The peel carrier of a forging manipulator tilts on two pins. Each pin hangs in an upright cheek at the end of a sprung cross beam. Design the cheek.

Datum: the pin's centre, and the cheek's inner face.
- Tilting pin: 80 mm diameter. The carrier's plate on it is centred 41 mm inside the inner face.
- The cross beam meets the inner face from 198 to 398 mm up. A tight pin of 80.08 mm, 263 mm up, goes through the cheek into the beam.
- A guide rod with an M42 × 3 end stands on top, its shoulder 373 mm up, its axis 40 mm outside the inner face.
- A fixed shelf lies 433 mm up; the cheek can rise 15 mm toward it.
- Load: up to 205 kN down on the tilting pin.
- Heat, scale, blows.
- 12 a year.

The load hangs inside the cheek, so it bends the plate as well as pulling it. With 80 mm of thickness the lever is 41 + 40 = 81 mm, and the moment 205 × 0.081 = 16.6 kNm. At the beam's lower edge a section of 210 × 80 mm sees 16.6 × 10⁶ / 224,000 = 74 MPa, plus 12 MPa of pull. S355 carries that.

The same 80 mm puts the rod's thread in the middle of the plate. The cheek reaches from 85 mm below the tilting pin, which leaves 45 mm under the hole, to the rod's shoulder at 373 mm. There it is 60 mm short of the shelf, and 45 mm when raised.

It is flame-cut, with 3 mm to spare on top. Both 80 mm holes, the seat of the rod's shoulder and the M42 thread are cut after it is welded to the beam, so that the two cheeks' pins share one axis and their rods stand parallel.

The model, in build123d:

```python
"""Yoke cheek.

Y is the height above the floor, with the tilting pin at 1142. Z = 0 is the middle of the plate, 40 from its inner face.
"""

from functools import cache
from build123d import *

PITCH = {6: 1, 8: 1.25, 10: 1.5, 12: 1.75, 16: 2, 20: 2.5, 22: 1.5, 24: 3, 30: 3.5, 33: 2, 42: 3, 48: 3, 56: 3, 60: 2, 64: 3}
UNDERCUT = 8
PIN_D = 80
TRUNNION_Z = 1142
CHEEK_T, CHEEK_W, CHEEK_TOP = 80, 210, 1515
YOKE_PIN_Z = 1405
STRUT_THREAD = 42


def outline(*corners):
    """A face through corners (x, y), or (x, y, radius) where they are rounded."""
    with BuildSketch() as sketch:
        Polygon(*[corner[:2] for corner in corners], align=None)
        for corner in corners:
            if len(corner) > 2:
                fillet(sketch.vertices().sort_by_distance((*corner[:2], 0))[0], corner[2])
    return sketch.sketch


def both_ways(*corners):
    """A face that is symmetric about Y, from the corners of its right half."""
    return outline(*corners, *[(-c[0], *c[1:]) for c in reversed(corners) if c[0]])


def plate(face, thickness, mode=Mode.ADD):
    """Extrudes a face to both sides of its plane."""
    extrude(face, thickness / 2, both=True, mode=mode)


def holes(diameter, points=((0, 0),)):
    """Through holes along Z."""
    with Locations(*points):
        Hole(diameter / 2)


def facing(point, way, x_way=None):
    """A place whose Z points that way."""
    return Location(Plane(origin=point, z_dir=way, x_dir=x_way))


def bored(diameter, depth, places):
    """Flat-ended holes that go in against the Z of their places."""
    with Locations(*places):
        Cylinder(diameter / 2, depth, align=(Align.CENTER, Align.CENTER, Align.MAX), mode=Mode.SUBTRACT)


def stud_length(size):
    """A diameter of thread, behind its undercut."""
    return size + UNDERCUT + 2


@cache
def make_yoke_cheek():
    with BuildPart() as cheek:
        plate(both_ways((CHEEK_W / 2, TRUNNION_Z - 85, 25), (CHEEK_W / 2, CHEEK_TOP, 75)), CHEEK_T)
        holes(PIN_D, [(0, TRUNNION_Z), (0, YOKE_PIN_Z)])
        top = [facing((0, CHEEK_TOP, 0), (0, 1, 0))]
        bored(STRUT_THREAD - PITCH[STRUT_THREAD], CHEEK_TOP - YOKE_PIN_Z, top)
        bored(STRUT_THREAD, stud_length(STRUT_THREAD) + 6, top)
    return cheek.part


result = make_yoke_cheek()
```
